This part keeps vapour from the middle of a diffusion pump's boiler apart from the rest and leads it to the top nozzle. Heights are from the boiler floor. It stands on a flat bar, 50 mm wide, that crosses the axis from 2 to 14 mm; oil lies 23 mm deep and must be able to seep in. It passes a 195 mm hole at 177 mm. Its upper end slips into a tube of 190 mm bore that runs from 1,140 to 1,315 mm, where three M4 screws at 1,195 mm, 30, 150 and 270 degrees round from the bar, point inward to 90.5 mm radius. Parts grow by a few millimetres when hot. Nothing presses on it but its own weight. 60 are needed a year.

A long, unloaded tube with loose fits suits rolled sheet: 2 mm DC01, cut flat, rolled, seam welded and nickel plated.

The outside diameter is 189 mm, 0.5 mm a side inside the upper tube and 3 mm a side in the 195 mm hole. The bore of 185 mm leaves the vapour a wide path.

Two notches at the foot, 52 mm wide and 12 mm high, straddle the bar. The tube rests on the bar's top and can't turn, while its lower edge hangs 2 mm above the floor. Oil seeps in through that gap, and the oil's depth seals it against vapour.

At 1,220 mm long it laps 82 mm into the upper tube. The three screw tips enter 10 mm holes. An M4 tip has 3 mm of room all round, so the tube can grow but stays in the upper tube.

The part in CadQuery (millimetres):

```python
"""Fractionating tube. It stands on the base bar, and oil seeps in under its foot; three screw tips in wide holes keep it in the top tube.

z = 0 is the tube's foot, 2 mm above the boiler floor, and the bar lies along x. Constants that end in _Z are heights from the pump's lower edge, 165 mm below that floor.
"""

import cadquery as cq

BORE = 800
SEAM_AZ = 110
SLIP_GAP = 0.5  # a side, round rolled and spun pieces
FLOOR_Z = 165
JET_T = 2
TOP_R = 95
THIRDS = (30, 150, 270)
BAR_W = 50
BAR_T = 12
BAR_Z = FLOOR_Z + 2
FRAC_R, FRAC_Z, FRAC_L, FRAC_SCREW_Z = TOP_R - SLIP_GAP, BAR_Z, 1220, 1360
FRAC_HOLE, FRAC_NOTCH = 10, (BAR_W + 2, BAR_T)  # the base bar fills the notches

tube = (
    cq.Workplane("XY")
    .circle(FRAC_R)
    .circle(FRAC_R - JET_T)
    .extrude(FRAC_L)
    .rotate((0, 0, 0), (0, 0, 1), SEAM_AZ)
    .cut(cq.Workplane("XY").box(BORE, *FRAC_NOTCH, centered=(True, True, False)))
)

screw_hole = (
    cq.Workplane("YZ", origin=(FRAC_R, 0, FRAC_SCREW_Z - FRAC_Z))
    .circle(FRAC_HOLE / 2)
    .extrude(-2 * JET_T)
)
for az in THIRDS:
    tube = tube.cut(screw_hole.rotate((0, 0, 0), (0, 0, 1), az))

result = tube
```
